Close a 150 mm round service hole in the painted side of a positioner's arm. Around the hole are four M5 threads, equally spaced on a 170 mm circle, for button-head screws with 9.5 mm heads; the arm's top edge is 104 mm above the hole's centre. It keeps spatter and grinding dust off a motor and cables, carries no load, and comes off about once a year for a torque check. We build 300 a year.

The cover only has to stop spatter and survive being handled, so it is a flat disc of 2 mm DC01, laser-cut and powder-coated, with no folds.

Its diameter follows from the screws. Their heads reach out to 89.8 mm from the centre, and a radius of 92 mm keeps them fully on the sheet. The disc is therefore 184 mm across. It laps the opening by 17 mm all round and stays 12 mm below the arm's top edge.

Four 5.5 mm holes on the 170 mm circle give M5 screws normal clearance. As they are equally spaced, the disc fits in any of four positions and on either side of the arm.

CAD program (build123d, mm):

```python
"""Access cover."""

import math
from build123d import *

CLEAR = {4: 4.5, 5: 5.5, 6: 6.6, 8: 9, 10: 11, 12: 13.5}  # ISO 273, medium
SHEET_T = 2
ACCESS_D = 184
ACCESS_PCD = 170


def polar(radius, angle):
    return radius * math.cos(math.radians(angle)), radius * math.sin(math.radians(angle))


def circle_of(count, diameter, start=0):
    return [polar(diameter / 2, start + 360 * k / count) for k in range(count)]


def drill(points, diameter, start, depth):
    """Round holes from the level start, depth down; a negative depth goes up."""
    with Locations(*[(x, y, start - depth / 2) for x, y in points]):
        Cylinder(diameter / 2, abs(depth), mode=Mode.SUBTRACT)


ACCESS_HOLES = circle_of(4, ACCESS_PCD)

with BuildPart() as cover:
    with BuildSketch():
        Circle(ACCESS_D / 2)
    extrude(amount=SHEET_T)
    drill(ACCESS_HOLES, CLEAR[5], SHEET_T, SHEET_T)

result = cover.part
```
